In a robot joint, this part joins a strain wave gear to an aluminium motor can and carries the rotor's front bearing. Measured from the gear's brim face, positive toward the motor, the can's face lies at 6 mm with a 115 mm H6 bore; the brim has a 121 mm H6 recess, 2.9 mm deep. The bearing (40 × 52 × 7) lies from 2.5 to 9.5 mm, a lip seal (40 × 47 × 4) from -4 to 0, the windings start at 11 mm and the gear's cam hub ends at -8.5 mm. Twelve M5 screws on a 132 mm circle, from 15° in 30° steps, clamp the stack, and two M4 at 90° and 270° hold it beforehand; the housing's bore is 142 mm. The stack passes 433 N m, the bearing about 271 N of thrust either way. Grease must reach neither motor nor screws, and the cam must run within hundredths of the gear's axis. We need 1,000 a year.

Concentricity decides this part. I turn it from 6061, which expands with the aluminium can, and cut both pilots and the bearing seat in one chucking, to a position of 0.01 mm. The pilots are 121.03 and 115.03 mm, both js6, light press fits that leave less than 0.01 mm of play even at their loosest.

The clamped flange is 141.8 mm across and 6 mm thick. Inside it the web grows to 12 mm, which gives the bearing its full 7 mm seat and leaves a shoulder behind it. That shoulder takes thrust toward the gear; adhesive round the outer ring takes it the other way.

The seal sits in a 47 mm bore on the gear side of the bearing, against a 1 mm lip. A groove 0.76 mm deep in the face against the brim squeezes a 1 mm O-ring by a quarter, inside the screw circle, so grease cannot creep to the holes.

The part in build123d (millimetres):

```python
"""Large adapter plate. The gear's brim face lies at z = 50, and z points toward the motor."""

import math
from functools import cache
from types import SimpleNamespace
from build123d import *

PILOT_PRESS = 0.03
EDGE = 0.5  # lead-in chamfer
CLEARANCE = {2: 2.4, 2.5: 2.9, 3: 3.4, 4: 4.5, 5: 5.5, 6: 6.6, 8: 9, 10: 11}
BOARD_T = 1.6
CAP_WELL = 8.4
BEARING_W = 7
SHAFT_SEAL_W = 4
RING_ROOM = 2.5
SPRING_GAP = 1.2
PILOT_GROOVE_Z = 1.3
FACE_CORD, THIN_CORD, GLANDS = 1.5, 1, {1.5: (2, 1.15), 1: (1.5, 0.76)}  # O-rings; width and depth of their grooves
ENCODER_H = 10
CARRIER_T = 5
BOARD_GAP = 5


class Sizes(SimpleNamespace):
    """A named set of sizes."""
    __hash__ = object.__hash__


def joint_sizes(**given):
    """One size of joint. Its z runs along the axis, from the housing's output end toward the motor."""
    j = Sizes(**given)
    j.spline_end = j.spline_z + j.spline_w
    j.race_z, j.race_d = j.spline_end + 1, j.spline_d + 2
    j.gear_end = j.spline_z + j.gear_l
    j.brim_z = j.gear_end - j.brim_t
    j.can_z = j.gear_end + j.plate_t
    j.shoulder = j.can_z + j.can_flange
    j.plate_end = j.can_z + 3.5
    j.stack_z = j.plate_end + 1.5 + j.winding
    j.stack_end = j.stack_z + j.stack
    j.can_floor = j.stack_end + j.winding + 1.5
    j.can_end = j.can_floor + BEARING_W + 2.5
    j.spring_seat = j.can_end - 1.5
    j.back_bearing_z = j.spring_seat - SPRING_GAP - BEARING_W
    j.brake_end = j.can_end + j.brake_l
    j.carrier_top, j.skirt_d = j.brake_end + ENCODER_H + CARRIER_T, j.carrier_d - 6
    j.tube_shoulder = j.spline_z - SHAFT_SEAL_W - 1
    j.web_z = j.tube_shoulder - 6
    j.board_z = j.carrier_top + BOARD_GAP
    j.top = j.board_z + BOARD_T + j.rear.cap_post + CAP_WELL
    j.mouth = j.cap = j
    return j


ARM_REAR = Sizes(name="Arm", post_circle=68, cap_post=35, board_d=92, tail_d=34, shaft_bore=25, nose_seal=(30, 37), tube_d=22, tube_bore=17, tube_end=20,
                 tail_bearing="6704", tail_bearing_d=27, encoder_d=56, head_circle=44, window=26, pad=(46, 9, -15, 15), phases="UWV", feeds=4)
LARGE = joint_sizes(
    name="Large", d=152, hub=87, reach=106, root=(148, 148), blend=6, ring_w=10.5, cap_h=51, slant=21, crown=133, panel=98,
    wall=5, dam=81, spigot_d=116, spigot_l=14, land=12, collar_d=122, seal_w=7, radial=(4, 12), radial_z=6, lip=3, skip=1, flange_screw=(5, 40),
    gear=32, gear_d=142, gear_l=42, gear_circle=132, gear_screw=(5, 50), tie_screw=(4, 35), brim_t=3.5,
    spline_z=8, spline_w=14, spline_d=110, spline_circle=100, flex_d=81, plate_t=6, can_flange=8, can_d=121, carrier_d=119,
    stator_d=115, rotor_d=74, rotor_bore=50, stack=25, winding=7, lead_r=45, lead_hole=9, shaft_d=40, bearing="6808",
    brake_d=104, brake_l=16, rear=ARM_REAR, motor_nm=4, brake_nm=4, rated=281, peak=433, speed=120,
    cam_seat=(38, 35.5), cam_ring=(36, 1.85, 3, 3.2), bearing_ring=(37.5, 1.85, 3.2), spring=(4, 0.55), carrier_circle=96,
    flange_metal="steel C45", gear_g=2940, stator_g=1000, rotor_g=400, brake_g=650)
GEAR_SCREWS = 12


def chamfered(points):
    """Corners (diameter, z) of a turned outline; a third number chamfers that corner."""
    out = []
    for k, (d, z, *size) in enumerate(points):
        if not size:
            out.append((d, z))
        for near in (points[k - 1], points[(k + 1) % len(points)]) if size else ():
            share = size[0] / math.hypot((near[0] - d) / 2, near[1] - z)
            out.append((d + (near[0] - d) * share, z + (near[1] - z) * share))
    return list(dict.fromkeys(out))


def half_section(points, plane=Plane.XZ):
    with BuildSketch(plane) as sketch:
        with BuildLine():
            Polyline([(d / 2, z) for d, z in chamfered(points)], close=True)
        make_face()
    return sketch.sketch


def sleeve(bore, d, z0, z1, edge=0.3):
    return [(*corner, edge) if edge else corner for corner in ((bore, z0), (d, z0), (d, z1), (bore, z1))]


def bolt_circle(d, count, z, start=0, up=True):
    """Places on a face that looks up or down; their z points out of the face."""
    return [Rot(0, 0, start + 360 * k / count) * Pos(d / 2, 0, z) * Rot(0 if up else 180, 0, 0) for k in range(count)]


def plain(places, d, depth, through=True, ream=False, tap=0, mouth_d=0, mouth_l=0, cone=0):
    return Sizes(places=places, d=d, depth=depth, through=through, ream=ream, tap=tap, mouth_d=mouth_d, mouth_l=mouth_l, cone=cone)


def drill(*patterns):
    """Cuts hole patterns into the part that is being built."""
    for holes in patterns:
        with Locations(*holes.places):
            if holes.cone:
                CounterSinkHole(holes.d / 2, holes.cone / 2, holes.depth, 90)
            elif 0 < holes.mouth_l < holes.depth:
                CounterBoreHole(holes.d / 2, holes.mouth_d / 2, holes.mouth_l, holes.depth)
            else:
                Hole((holes.mouth_d or holes.d) / 2, holes.depth)


def bearing_d(j):
    return j.shaft_d + 12


def gear_places(j, z):
    return bolt_circle(j.gear_circle, GEAR_SCREWS, z, 15, up=False)


def tie_places(j, z):
    """Two screws that keep a module together outside its housing."""
    return bolt_circle(j.gear_circle, 2, z, 90, up=False)


def o_rings(j):
    """They shut the grease off from the screw holes: under the circular spline, round it, and on the flexspline's brim. groove: bore, diameter, from, to."""
    (wide, deep), (width, depth), bore, z = GLANDS[FACE_CORD], GLANDS[THIN_CORD], j.flex_d + 3, j.spline_z + PILOT_GROOVE_Z
    outside, foot = bore + 2 * FACE_CORD, j.can_d + 0.6
    return {"spline face": Sizes(bore=bore, cord=FACE_CORD, z=j.spline_z - deep / 2, groove=(outside - 2 * wide, outside, j.spline_z - deep, j.spline_z)),
            "spline rim": Sizes(bore=j.spline_d, cord=THIN_CORD, z=z + width / 2, groove=(j.spline_d - 1, j.spline_d + 1.5 * THIN_CORD, z, z + width)),
            "brim": Sizes(bore=j.can_d + 1, cord=THIN_CORD, z=j.gear_end + depth / 2, groove=(foot, foot + 2 * width, j.gear_end, j.gear_end + depth))}


def front_bearing_z(j):
    return j.plate_end - BEARING_W


def shaft_seal_z(j):
    return front_bearing_z(j) - RING_ROOM - SHAFT_SEAL_W


def adapter_plate_profile(j):
    """Both pilots are light press fits, turned in one chucking with the bearing's seat: they centre the wave generator in the gear."""
    nose, face, seal_d, gear, can = shaft_seal_z(j) - 1, j.brim_z + 1, j.shaft_d + 7, j.can_d + PILOT_PRESS, j.stator_d + PILOT_PRESS
    return [(j.shaft_d + 3, nose), (seal_d + 7, nose, EDGE), (seal_d + 7, face), (gear, face, 0.3), (gear, j.gear_end),
            (j.gear_d - 0.2, j.gear_end, 0.3), (j.gear_d - 0.2, j.can_z, 0.3), (can, j.can_z), (can, j.plate_end, EDGE),
            (bearing_d(j), j.plate_end, EDGE), (bearing_d(j), front_bearing_z(j)), (seal_d, front_bearing_z(j), EDGE), (seal_d, nose + 1), (j.shaft_d + 3, nose + 1)]


def adapter_plate_holes(j):
    return [plain(gear_places(j, j.gear_end), CLEARANCE[j.gear_screw[0]], j.plate_t), plain(tie_places(j, j.gear_end), CLEARANCE[j.tie_screw[0]], j.plate_t)]


@cache
def make_adapter_plate(j):
    with BuildPart() as plate:
        revolve(half_section(adapter_plate_profile(j)), Axis.Z)
        revolve(half_section(sleeve(*o_rings(j)["brim"].groove, 0)), Axis.Z, mode=Mode.SUBTRACT)
        drill(*adapter_plate_holes(j))
    return plate.part


result = make_adapter_plate(LARGE)
```
